To find an axis's zero position, a fitter pushes a 3 mm pin by hand through one robot link into a reamed 3 mm hole in the next. This part guides the pin across the gap between them. It mounts on a machined spot 15 mm across, with an M8 thread at least 11 mm deep at its centre and a clear way for the pin behind. The neighbouring link's lug, with the reamed hole, sweeps past 42 mm in front of that spot and must never be touched. The part stays on the robot for life, among spatter and splashes. Two axes of each robot need one, so 3,000 a year.

A pin guided only in the casting would hang out 42 mm and could find the hole while leaning. So the guide itself bridges the gap: the body stands 40 mm off the spot and stops 2 mm short of the passing lug.

It is turned from 303 stainless bar, which cuts freely and needs no coating that would tighten the bore. The body is 12 mm across and seats on the spot with its shoulder. Behind it come a 2 mm undercut and 6 mm of M8 thread, so the shoulder pulls up square. But a body round all along would give a spanner no hold, and a cartridge that works loose by 1.6 turns uses up the 2 mm gap and meets the lug. So the nose has two flats, 10 mm across and 8 mm long, to tighten it by.

The whole part is 48 mm long, and a 3 mm reamed hole of that length would be slow to make and would bind on dirt. I drill it out to 3.5 mm for 30 mm from the threaded end. About 18 mm stays reamed at the nose, right beside the hole that the pin must find. Chamfers at both ends lead the pin in.

The model, in build123d:

```python
"""Long gauge cartridge."""

import math
from collections import namedtuple
from build123d import *

ZERO_PIN = 3
LEAD_IN = 0.6
PITCH = {3: 0.5, 4: 0.7, 5: 0.8, 6: 1, 8: 1.25, 10: 1.5}
GAUGE_Y = -4
LUG_TOP = -46
WAY = {"+X": Vector(1, 0, 0), "-X": Vector(-1, 0, 0), "+Y": Vector(0, 1, 0), "-Y": Vector(0, -1, 0), "+Z": Vector(0, 0, 1), "-Z": Vector(0, 0, -1)}
Cut = namedtuple("Cut", "kind way spots size depth pitch", defaults=[None])


def seat(at, way="+Z", across=None):
    """A place whose z points along way."""
    z = WAY[way] if isinstance(way, str) else Vector(way).normalized()
    x = WAY[across] if across else WAY["+Y"] if abs(z.X) > 0.9 else WAY["+X"]
    return Plane(at, x_dir=x - z * x.dot(z), z_dir=z).location


def outline(points, blend=0):
    """A polygon; a third number on a point rounds that corner."""
    flat = [tuple(p[:2]) for p in points]
    turn = sum(a[0] * b[1] - a[1] * b[0] for a, b in zip(flat, flat[1:] + flat[:1]))
    with BuildSketch() as shape:
        Polygon(*(flat if turn > 0 else flat[::-1]), align=None)
        for p in points:
            if radius := p[2] if len(p) > 2 else blend:
                fillet(shape.vertices().sort_by_distance((*p[:2], 0))[0], radius)
    return shape.sketch


def oblong(u0, u1, v0, v1, blend=0):
    return outline([(u0, v0), (u1, v0), (u1, v1), (u0, v1)], blend)


def disc(d, u=0, v=0):
    with BuildSketch() as shape:
        with Locations((u, v)):
            Circle(d / 2)
    return shape.sketch


def turned(profile, place=Location()):
    """A profile of (r, z) revolved about the z of place."""
    with BuildPart() as solid:
        revolve(Plane.XZ * outline(profile), Axis.Z)
    return solid.part.solid().moved(place)


def band(bore, d, z0, z1, place=Location()):
    return turned([(bore / 2, z0), (d / 2, z0), (d / 2, z1), (bore / 2, z1)], place)


def cutter(cut):
    """The room that one machined feature takes, with its mouth at the origin."""
    if cut.kind == "face":
        wide, high, corner = cut.size if isinstance(cut.size, tuple) else (0, 0, 0)
        with BuildPart() as room:
            extrude(oblong(-wide / 2, wide / 2, -high / 2, high / 2, corner) if wide else disc(cut.size), cut.depth)
        return room.part.solid()
    if cut.kind == "track":
        return band(*cut.size, 0, cut.depth)
    r, end = cut.size / 2, -cut.depth
    if cut.kind == "seat":
        return turned([(0, 0.5), (r + LEAD_IN + 0.5, 0.5), (r, -LEAD_IN), (r, end), (0, end)])
    if cut.kind == "bore":
        return band(0, cut.size, end, 0.5)
    steps = [(0, 0.5), (r, 0.5), (r, end)]
    if cut.kind == "tap":
        pitch = cut.pitch or PITCH[cut.size]
        r, end = r - pitch / 2, end - 2 * pitch
        steps += [(r, -cut.depth), (r, end)]
    return turned([*steps, (0, end - r * math.tan(math.radians(20)))])


def machine(cuts):
    """Takes a table of machined features out of the piece being built."""
    rooms = [(cutter(cut), cut) for cut in cuts.values()]
    if rooms:
        add([room.moved(seat(at, cut.way)) for room, cut in rooms for at in cut.spots], mode=Mode.SUBTRACT, clean=False)


def sleeve_profile(bore, steps, edge=LEAD_IN):
    """A tube with its ends chamfered. steps: (diameter, from z, to z)."""
    (first, z0, _), (last, _, z1) = steps[0], steps[-1]
    outside = [(d / 2, z) for d, *ends in steps for z in ends][1:-1]
    return [(bore / 2 + edge, z0), (first / 2 - edge, z0), (first / 2, z0 + edge), *outside, (last / 2, z1 - edge), (last / 2 - edge, z1),
            (bore / 2 + edge, z1), (bore / 2, z1 - edge), (bore / 2, z0 + edge)]


GAUGE_PROFILE, LONG_GAUGE_PROFILE = (sleeve_profile(ZERO_PIN, [(8, -8, -2), (6.2, -2, 0), (12, 0, high)], 0.8) for high in (7, GAUGE_Y - LUG_TOP - 2))
GAUGE_RELIEF = Cut("drill", "-Z", [(0, 0, -8)], ZERO_PIN + 0.5, 30)  # leaves the long cartridge's reamed guide at its nose
profile = LONG_GAUGE_PROFILE
FLATS_ACROSS, FLATS_LONG, NOSE_Z = 10, 8, GAUGE_Y - LUG_TOP - 2  # for a spanner, at the nose
cuts = {"relief": GAUGE_RELIEF,
        **{f"flat {way}": Cut("face", way, [(s * FLATS_ACROSS / 2, 0, NOSE_Z)], (14, 2 * FLATS_LONG, 0), 2) for way, s in (("+X", 1), ("-X", -1))}}

with BuildPart() as piece:
    revolve(Plane.XZ * outline(profile), Axis.Z)
    machine(cuts or {})

result = piece.part
```
